A faucet's spray housing is closed from below by a plate that carries soft nozzles. Positions are from the plate's centre, in its upper plane; x is the short direction.
- Housing: a skirt about 28 x 54 mm outside and 24.4 x 50.4 mm inside, and three posts of 3.6 mm at x 0, y 0 and ±15 mm. All end in the upper plane. The housing is PPSU, and the joint must be permanent and tight without a gasket.
- Nozzles: a silicone mat lies on top. Its stems, 2.8 mm thick, pass through the plate, and their 3.4 mm heads must not pull back. Grid 5 by 9, pitch 4.2 x 5 mm, without the three at the posts. Stem length is made to suit.
- Users rub the nozzles from below.
- Drinking water to 70 °C, 10 bar if the nozzles clog.
- Yearly need: 8,000.

The joint decides the material: PPSU, like the housing, so that the two can be welded ultrasonically. The plate is injection moulded along its holes.

A lip 1 mm high locates it inside the skirt. Outside the lip a ridge 0.4 mm high melts into the skirt's edge, and three pips melt into the posts.

The plate is 2.4 mm thick. As a fixed strip across the 24.4 mm opening it would see 24.4² / (2 × 2.4²) = 52 MPa at 10 bar, about what hot PPSU stands. The welded posts halve that span along the middle, so their pips matter as much as the ridge.

The 42 holes are 2.6 mm across. They grip the 2.8 mm stems, and the 3.4 mm heads catch underneath when a finger pushes up. Between neighbouring holes at least 1.6 mm of plate remains.

CAD program (CadQuery, mm):

```python
"""Spray face."""

import cadquery as cq

BOX_WALL = 1.8
SKIRT_L = 28
SKIRT_W = 54
FACE_T, LIP_W, WELD_RIDGE = 2.4, 1.2, 0.4
TIES = {-15: 3, 0: 1.2, 15: -2}
NOZZLE_ROOT = 2.6
NOZZLE_PITCH, NOZZLES = (4.2, 5), (5, 9)


def nozzle_spots():
    (dx, dy), (nx, ny) = NOZZLE_PITCH, NOZZLES
    grid = [((i - (nx - 1) / 2) * dx, (j - (ny - 1) / 2) * dy) for i in range(nx) for j in range(ny)]
    return [(x, y) for x, y in grid if round(x) or round(y) not in TIES]


def rounded_rect(length, width, radius):
    return cq.Sketch().rect(length, width).vertices().fillet(radius)


def lip_outline(inset):
    return rounded_rect(SKIRT_L - 2 * (BOX_WALL + inset) - 0.4, SKIRT_W - 2 * (BOX_WALL + inset) - 0.5, 2.2 - inset)


# the plate, drawn in from its top face downwards
underside = cq.Plane(origin=(0, 0, 0), xDir=(1, 0, 0), normal=(0, 0, -1))
face = cq.Workplane(underside).placeSketch(rounded_rect(SKIRT_L, SKIRT_W - 0.2, 4)).extrude(FACE_T, taper=1)

# the lip that locates it for the weld
lip = (
    cq.Workplane("XY")
    .placeSketch(lip_outline(0))
    .extrude(1)
    .cut(cq.Workplane("XY").placeSketch(lip_outline(LIP_W)).extrude(1))
)

# energy directors: the ridge and the pips melt into the housing's skirt and posts
ridge = (
    cq.Workplane("XY")
    .placeSketch(lip_outline(-1 - WELD_RIDGE))
    .extrude(WELD_RIDGE, taper=40)
    .cut(cq.Workplane("XY").placeSketch(lip_outline(-1 + WELD_RIDGE)).extrude(WELD_RIDGE, taper=-40))
)
pip = cq.Solid.makeCone(2 * WELD_RIDGE, WELD_RIDGE / 2, WELD_RIDGE)
pips = cq.Workplane("XY").pushPoints([(0, y) for y in TIES]).eachpoint(lambda loc: pip.moved(loc))

nozzles = cq.Workplane("XY").pushPoints(nozzle_spots()).circle(NOZZLE_ROOT / 2).extrude(2 * FACE_T, both=True)

result = face.union(lip).union(ridge).union(pips).cut(nozzles)
```
